This part passes a 1 kW servo motor's torque to the first gear of a pallet truck's traction drive, at up to 3,000 rpm in a greased, closed case. The mating gear has 84 teeth of module 1.5 and is 12 mm wide. Its axis is 81 mm from the motor's, and its teeth start 24 mm from the shoulder on the motor shaft. The shaft is 19 mm in diameter and 36 mm long from that 25 mm shoulder, with a 6 mm key and an M5 thread in its end. The worst torque is 12 N m, when the motor's brake stops the truck. The part must go in through the motor's 70 mm pilot bore. The yearly need is 200.

Centre distance and module fix the tooth count: 2 × 81 / 1.5 = 108, less 84, leaves 24 teeth on a 36 mm pitch circle. Braking puts 12 / 0.018 = 667 N on a tooth. Bending is mild, about 110 MPa, but contact stress comes to about 670 MPa. That calls for hard flanks, so the pinion is case-hardened 16MnCr5, hobbed first and ground in the bore afterwards.

The teeth are 14 mm wide and overlap the 12 mm gear by 1 mm at each side, so small axial errors don't narrow the contact. A 30 mm hub reaches back to the shaft's shoulder. The whole part is 37 mm long, 1 mm more than the shaft, so an end screw and washer clamp it against the shoulder.

The keyway is broached right through. Its corners leave 3.5 mm of steel under the tooth roots and 2.3 mm in the hub. The 39 mm tip circle passes the pilot bore easily.

CAD program (build123d, mm):

```python
"""Motor pinion. Slides onto the motor's shaft; the end screw clamps its hub to the shaft's shoulder.

The toothed end, under the washer, lies on z = 0; the hub meets the shoulder at z = 37.
"""

import math
from functools import cache
from build123d import *

UP = (0, 0, 1)
LEAD_IN = 0.5


def polar(r, angle):
    return r * math.cos(math.radians(angle)), r * math.sin(math.radians(angle))


def tan(angle):
    return math.tan(math.radians(angle))


def outline(*corners):
    """A face from corners (x, y), (x, y, radius) or (x, y, -chamfer)."""
    points, cuts = [Vector(c[0], c[1]) for c in corners], []
    for k, p in enumerate(points):
        size = corners[k][2] if len(corners[k]) > 2 else 0
        a, b = (points[k - 1] - p).normalized(), (points[(k + 1) % len(points)] - p).normalized()
        half = math.radians(a.get_angle(b)) / 2
        leg = size / math.tan(half) if size > 0 else -size
        crown = p + (a + b).normalized() * (size / math.sin(half) - size) if size > 0 else None
        cuts.append((p + a * leg, crown, p + b * leg))
    edges = []
    for (start, crown, end), following in zip(cuts, cuts[1:] + cuts[:1]):
        if crown is not None:
            edges.append(Edge.make_three_point_arc(start, crown, end))
        elif (end - start).length > 1e-6:
            edges.append(Edge.make_line(start, end))
        if (following[0] - end).length > 1e-6:
            edges.append(Edge.make_line(end, following[0]))
    return Face(Wire(edges))


def window(x0, x1, y0, y1, r=0):
    return outline((x0, y0, r), (x1, y0, r), (x1, y1, r), (x0, y1, r))


FIRST_M = 1.5
MOTOR_TEETH = 24
BACKLASH = 0.12
MOTOR_S = 66
FIRST_S = 94
FIRST_W = 12
MOTOR_SHAFT = 19
MOTOR_SHOULDER_S = MOTOR_S + 4
MOTOR_PINION_L = FIRST_S + FIRST_W + 1 - MOTOR_SHOULDER_S
KEYS = {10: (8, 5), 6: (6, 3.5), 5: (5, 3)}  # DIN 6885: height and depth in the shaft


@cache
def gear_face(module, teeth, shift=0.0):
    """Involute teeth at 20 degrees, one of them on +x."""
    pitch = module * teeth / 2
    base, tip, root = pitch * math.cos(math.radians(20)), pitch + module * (1 + shift), pitch - module * (1.25 - shift)

    def half_tooth(r):
        slant = math.acos(min(base / r, 1))
        thick = module * (math.pi / 2 + 2 * shift * tan(20)) - BACKLASH
        return math.degrees(thick / (2 * pitch) + tan(20) - math.radians(20) - math.tan(slant) + slant)

    radii, step, edges = (root, (root + tip) / 2, tip), 360 / teeth, []
    for k in range(teeth):
        rise, fall, following = ([polar(r, at * step + s * half_tooth(r)) for r in radii] for at, s in ((k, -1), (k, 1), (k + 1, -1)))
        edges += [Edge.make_three_point_arc(*rise), Edge.make_three_point_arc(rise[2], polar(tip, k * step), fall[2]),
                  Edge.make_three_point_arc(*reversed(fall)), Edge.make_three_point_arc(fall[0], polar(root, (k + 0.5) * step), following[0])]
    return Face(Wire(edges))


def keyway_depth(bore, key):
    return bore / 2 + KEYS[key][0] - KEYS[key][1] + 0.3


def keyed_bore(bore, key, length):
    """Cuts a bore with lead-ins and a DIN 6885 keyway from the open part."""
    section = Plane.XZ * outline((0, 0), (bore / 2 + LEAD_IN, 0), (bore / 2, LEAD_IN), (bore / 2, length - LEAD_IN), (bore / 2 + LEAD_IN, length), (0, length))
    revolve(section, mode=Mode.SUBTRACT)
    extrude(window(0, keyway_depth(bore, key), -key / 2, key / 2), length, dir=UP, mode=Mode.SUBTRACT)


with BuildPart() as pinion:
    with BuildSketch():
        add(gear_face(FIRST_M, MOTOR_TEETH))
    extrude(amount=FIRST_W + 2)
    with BuildSketch():
        Circle(15)
    extrude(amount=MOTOR_PINION_L)
    keyed_bore(MOTOR_SHAFT, 6, MOTOR_PINION_L)

result = pinion.part
```
